Squads want to clamp their own tool, usually a disruptor, beside the robot's gripper. Give them a mounting on the left flank of the last arm link.

The flank is 3 mm steel with two M5 nuts fixed inside, 140 mm apart along the arm. M5 × 45 screws go in from outside. The clamp bolts on with M8 screws at 40 mm spacing, one, two or three of them. A 10 mm guard bar runs alongside: its near edge is 20 mm above the line of the nuts, its legs stand 55 mm behind the rear nut and 25 mm ahead of the front one, and it stands 53 mm off the flank. Reach no further than it does.

Design for 20 kg hanging 100 mm off the flank. Recoil isn't known yet. It lives outdoors, and we make a dozen a year.

A length of solid bar does this with a saw and a drill. It is 6061-T6 aluminium, 190 mm long, 20 mm high and 35 mm deep, anodised against the weather. Its front end is level with the guard's front leg. It keeps 10 mm clear of the guard bar above it and stays 18 mm below the guard's outer edge.

Two 5.5 mm holes 140 mm apart take the M5 screws right through, so they reach the nuts with their full 45 mm. Between them are three M8 threads at 40 mm spacing for the clamp.

With 20 kg at 100 mm the moment is about 20 N m. Against half the bar's height, 10 mm, that pulls each M5 screw with roughly 1 kN, which it can bear. Recoil still has to be tested with the squad's own tool.

The part in CadQuery (millimetres):

```python
"""Accessory rail."""

import cadquery as cq

CLEAR = {3: 3.4, 4: 4.5, 5: 5.5, 6: 6.6, 8: 9, 10: 11, 12: 13.5}
SIDE_RAIL = (190, 35, 20)
SIDE_RAIL_SCREWS = (-70, 70)

result = (
    cq.Workplane("XY")
    .rect(SIDE_RAIL[0], SIDE_RAIL[2])
    .extrude(SIDE_RAIL[1])
    .faces(">Z")
    .workplane(origin=(0, 0, SIDE_RAIL[1]))
    .pushPoints([(x, 0) for x in SIDE_RAIL_SCREWS])
    .hole(CLEAR[5])
    .faces(">Z")
    .workplane(origin=(0, 0, SIDE_RAIL[1]))
    .pushPoints([(x, 0) for x in (-40, 0, 40)])  # for a disruptor's clamp
    .hole(8)
)
```
